- Job: drives a toothed belt from a servo motor in a robot's forearm.
- Datum: the motor's flange face.
- Shaft: 14 mm across, 22 mm long, with a 5 mm key. The motor's spigot stands 3 mm high.
- Belt: 5 mm pitch, round teeth, 8 mm wide, 1,000 mm long.
- Driven pulley: 44 teeth, 405 mm away; ratio 1.375. It has a rim at the belt's outer edge only.
- Under the belt, screw heads stand up to 9.8 mm.
- A cover's inner face is at 23.8 mm.
- Belt pull 27 N rated, about 60 N peak, reversing; 5,700 rpm.
- Dry and enclosed. 300 a year.

The ratio of 1.375 to a 44-tooth pulley gives 32 teeth, 49.8 mm across. A peak pull of 60 N is only about 1.5 N m, so 6061-T6 is strong enough and keeps the fast rotor light. The pulley is turned, its grooves are milled and its keyway is broached.

The belt has to clear the screw heads. I start the hub at 4 mm, just off the motor's spigot, and the teeth at 12 mm, so the belt runs more than 2 mm above the heads. The toothed part is 9 mm wide for the 8 mm belt and ends at 21 mm, short of the cover.

The other pulley guards the belt's outer edge, so this one needs a rim only on the motor's side. It is 1 mm thick. An M4 set screw in the 25 mm hub, a quarter turn from the key, holds it along the shaft.

The part in FreeCAD (millimetres):

```python
"""Twist motor pulley."""

import math

import FreeCAD as App
import Part
from FreeCAD import Vector

MOTOR_SHAFT = (14, 22)
MOTOR_KEY = 5
BELT_PITCH = 5
BELT_CORD = 0.57
GROOVE_RADIUS, GROOVE_DEEP, PULLEY_WIDE = 1.6, 2.1, 9
TWIST_TEETH = (32, 44)
PULLEY_START, PULLEY_HUB = 4, 8                                     # from the motor's flange; hub with its rim


def pulley_radius(teeth):
    return teeth * BELT_PITCH / (2 * math.pi) - BELT_CORD


def turned(*profile):
    """Revolves a profile of (radius, height) about z."""
    points = [Vector(r, 0, z) for r, z in profile]
    face = Part.Face(Part.makePolygon(points + points[:1]))
    return face.revolve(Vector(0, 0, 0), Vector(0, 0, 1), 360)


def stepped(*steps, lead=0.4, bore=False):
    """Revolves steps of (diameter, from, to) about z: a shaft or a bore, with a lead-in at both ends."""
    points = [(d / 2, z) for d, start, end in steps for z in (start, end)]
    (r0, z0), (r1, z1), flare = points[0], points[-1], lead if bore else -lead
    points = [(r0 + flare, z0), (r0, z0 + lead), *points[1:-1], (r1, z1 - lead), (r1 + flare, z1)]
    return turned((0, z0), *points, (0, z1))


def keyway(start, end):
    """The keyway for the motor's DIN 6885 key."""
    return Part.makeBox(keyway_top(), MOTOR_KEY, end - start, Vector(0, -MOTOR_KEY / 2, start))


def keyway_top():
    return MOTOR_SHAFT[0] / 2 + {5: 2.3, 6: 2.8, 8: 3.3}[MOTOR_KEY]


def pulley_teeth(teeth, start, end):
    radius = pulley_radius(teeth)
    r, half = GROOVE_RADIUS, GROOVE_DEEP - GROOVE_RADIUS
    inner, outer = radius - half, radius + half
    a, b = Vector(inner, -r, start), Vector(outer, -r, start)
    c, d = Vector(outer, r, start), Vector(inner, r, start)
    slot = Part.Wire([
        Part.LineSegment(a, b).toShape(),
        Part.Arc(b, Vector(outer + r, 0, start), c).toShape(),
        Part.LineSegment(c, d).toShape(),
        Part.Arc(d, Vector(inner - r, 0, start), a).toShape(),
    ])
    groove = Part.Face(slot).extrude(Vector(0, 0, end - start))
    return [groove.rotated(Vector(0, 0, 0), Vector(0, 0, 1), i * 360 / teeth) for i in range(teeth)]


def cross_hole(d, level):
    """A set screw's hole, from the axis outward."""
    return Part.makeCylinder(d / 2, 50, Vector(0, 0, level), Vector(0, 1, 0))


PULLEY_SCREW = PULLEY_START + 3.5
PULLEY_TEETH = (PULLEY_START + PULLEY_HUB, PULLEY_START + PULLEY_HUB + PULLEY_WIDE)
teeth = TWIST_TEETH[0]

(start, end), d = PULLEY_TEETH, 2 * pulley_radius(teeth)
part = stepped((25, PULLEY_START, start - 1), (d + 4, start - 1, start), (d, start, end), lead=0.3)
part = part.cut(stepped((MOTOR_SHAFT[0], PULLEY_START, end), bore=True))
part = part.cut(keyway(0, end + 1))
part = part.cut(cross_hole(4, PULLEY_SCREW))
part = part.cut(pulley_teeth(teeth, start, end))

result = part.removeSplitter()
Part.show(result)
```
